We need the upright that carries the drive side of an automatic wok station; three per machine, 900 a year. Heights are from the floor. Each stands on a 30 mm wide frame rail whose top is at 798.5 mm and ends under a cover sheet at 1,298.8 mm. Two of them hold an 8 mm steel plate between them, which meets the front one from 987 to 1,225 mm and the rear one from 1,087 to 1,288 mm. The third stands in the rear corner and backs the side and rear sheets.

The plate carries a stirring arm: 140 N acting 280 mm to one side of the posts, 435 mm above the rail. The arm's blade runs 0.5 mm off the wok, so the two posts together may let the arm sag 0.4 mm at most. The space is closed but steamy.

Stiffness decides this post, not strength. The arm bends the pair with 140 × 0.28 = 39 N·m, and even one post alone would see only 39,000 / 2,480 = 16 MPa.

I take 30 mm square 304 tube, flush with the rail below, with a 3 mm wall. Over 435 mm two such posts turn by 39,200 × 435 / (193,000 × 37,200 × 2) = 0.0012 rad, which is 0.33 mm at the arm. A 1.5 mm wall would give 0.56 mm and miss the limit. The thicker wall also stands up better to welding against an 8 mm plate.

The tube is sawn square at 500.3 mm, the full height between rail and cover sheet. It has no holes or end cuts, so the same piece serves in all three places, either way up.

The model, in CadQuery:

```python
"""Drive post. Z runs up from its foot on the rail, 798.5 above the floor."""

import cadquery as cq

Z_DECK = 800
Z_TOP = 1300
SKIN = 1.2
DECK_T = 1.5
TUBE, TUBE_R = 30, 3
Z_DECK_RAIL = Z_DECK - DECK_T - TUBE


def square_tube(length, wall=1.5, size=(TUBE, TUBE)):
    """Box section along Z, from its corner."""
    radius = max(TUBE_R, wall + 1)
    bore = (
        cq.Workplane("XY")
        .box(size[0] - 2 * wall, size[1] - 2 * wall, length, centered=False)
        .edges("|Z")
        .fillet(radius - wall)
        .translate((wall, wall, 0))
    )
    return (
        cq.Workplane("XY")
        .box(size[0], size[1], length, centered=False)
        .edges("|Z")
        .fillet(radius)
        .cut(bore)
    )


length = Z_TOP - SKIN - Z_DECK_RAIL - TUBE
wall = 3

result = square_tube(length, wall)
```
